Each outlet of a step transformer, 110 or 220 V, has a plastic body with two sprung contacts. This part closes it and guides the plug in. Sizes are in mm from the middle of the body's recess floor, y across the two blades, z up.

- Plug: NEMA 1-15, blades 6.35 x 1.5, centred at y ±6.35.
- Recess: 11.4 x 20.2, 1.5 deep. Below it, cells 8.7 x 5.9 at y ±6.7 hold the contacts.
- The body's underside lies at z -20, with a 3.2 hole on the centre line.
- Contacts' inner tips: y ±4.1 to ±4.7, top at z -4.8. Blades must not catch on them.
- Drawing a plug, estimated at up to 30 N, must lift neither the contacts nor this part.
- A fault must not set it alight. Indoors, IP20.
- 6,000 a year.

Two guards under the face do the main work. They reach down 4.6 mm and end 0.2 mm above the contacts' tips, so a plug being drawn can't lift the contacts out. Their outer sides lie in line with the slots' inner edges, at y 5.25. The tips end at 4.7, so a blade slides past them.

The slots are 8.5 x 2.2 mm, which leaves a blade 0.35 mm on each flat side. Chamfers widen their mouths to 4 mm to catch it.

A central stem passes through the body's floor and is melted into a 5.5 mm head under it. At its 3 mm end it sees 30 / 7.1 = 4 MPa. This needs a thermoplastic, and the V0 grade of polycarbonate puts itself out after a flame.

Face, guards and stem come from a plain two-plate mould, with half a degree of draft on guards and stem.

The part in FreeCAD (millimetres):

```python
"""Outlet face. Its stem passes the body's floor and is heat-staked under it."""

import FreeCAD as App
import Part
from FreeCAD import Vector
from math import radians, tan

DRAFT = 0.5
BLADE_PITCH = 12.7
FACE, FACE_Z, FACE_T, FACE_SLOT = (11.2, 20), 1, 2, (8.5, 2.2)
POCKET_DEPTH = 17.5
OUTLET_FLOOR = 1.5
GUARD_T, STEM_D, STEM_HEAD = 1.3, 3, (5.5, 1.4)
LEAF_TOP = FACE_Z + FACE_T - 6.9


def rectangle(length, width, y, z):
    """A rectangular wire parallel to XY, centred on (0, y, z)."""
    a, b = length / 2, width / 2
    return Part.makePolygon([
        Vector(-a, y - b, z),
        Vector(a, y - b, z),
        Vector(a, y + b, z),
        Vector(-a, y + b, z),
        Vector(-a, y - b, z),
    ])


def blade_slot(y):
    """A slot through the face, its long edges chamfered at the top."""
    x, b, c = -FACE_SLOT[0] / 2, FACE_SLOT[1] / 2, 0.9
    profile = Part.makePolygon([
        Vector(x, y - b, 0),
        Vector(x, y + b, 0),
        Vector(x, y + b, FACE_T - c),
        Vector(x, y + b + c, FACE_T),
        Vector(x, y - b - c, FACE_T),
        Vector(x, y - b, FACE_T - c),
        Vector(x, y - b, 0),
    ])
    return Part.Face(profile).extrude(Vector(FACE_SLOT[0], 0, 0))


staked = True

grip = FACE_Z + POCKET_DEPTH + OUTLET_FLOOR
stem = grip if staked else grip + STEM_HEAD[1] * (STEM_HEAD[0] / STEM_D) ** 2

face = Part.makeBox(FACE[0], FACE[1], FACE_T, Vector(-FACE[0] / 2, -FACE[1] / 2, 0))
face = face.makeFillet(0.5, [e for e in face.Edges if abs(e.Length - FACE_T) < 1e-6])
for side in (-1, 1):
    face = face.cut(blade_slot(side * BLADE_PITCH / 2))

pieces = []
guard_y = (BLADE_PITCH - FACE_SLOT[1] - GUARD_T) / 2
guard_end = LEAF_TOP + 0.3 - FACE_Z
taper = 2 * abs(guard_end) * tan(radians(DRAFT))
for y in (-guard_y, guard_y):  # guards lead the blades past the contacts' tips, and hold these down
    root = rectangle(FACE_SLOT[0] - 0.5, GUARD_T, y, 0)
    tip = rectangle(FACE_SLOT[0] - 0.5 - taper, GUARD_T - taper, y, guard_end)
    pieces.append(Part.makeLoft([root, tip], True, True))

stem_r = STEM_D / 2 + grip * tan(radians(DRAFT))
pieces.append(Part.makeCone(stem_r, stem_r - stem * tan(radians(DRAFT)), stem, Vector(0, 0, 0), Vector(0, 0, -1)))
if staked:
    pieces.append(Part.makeCylinder(STEM_HEAD[0] / 2, STEM_HEAD[1], Vector(0, 0, -grip - STEM_HEAD[1])))

result = face.fuse(pieces).removeSplitter()
Part.show(result)
```
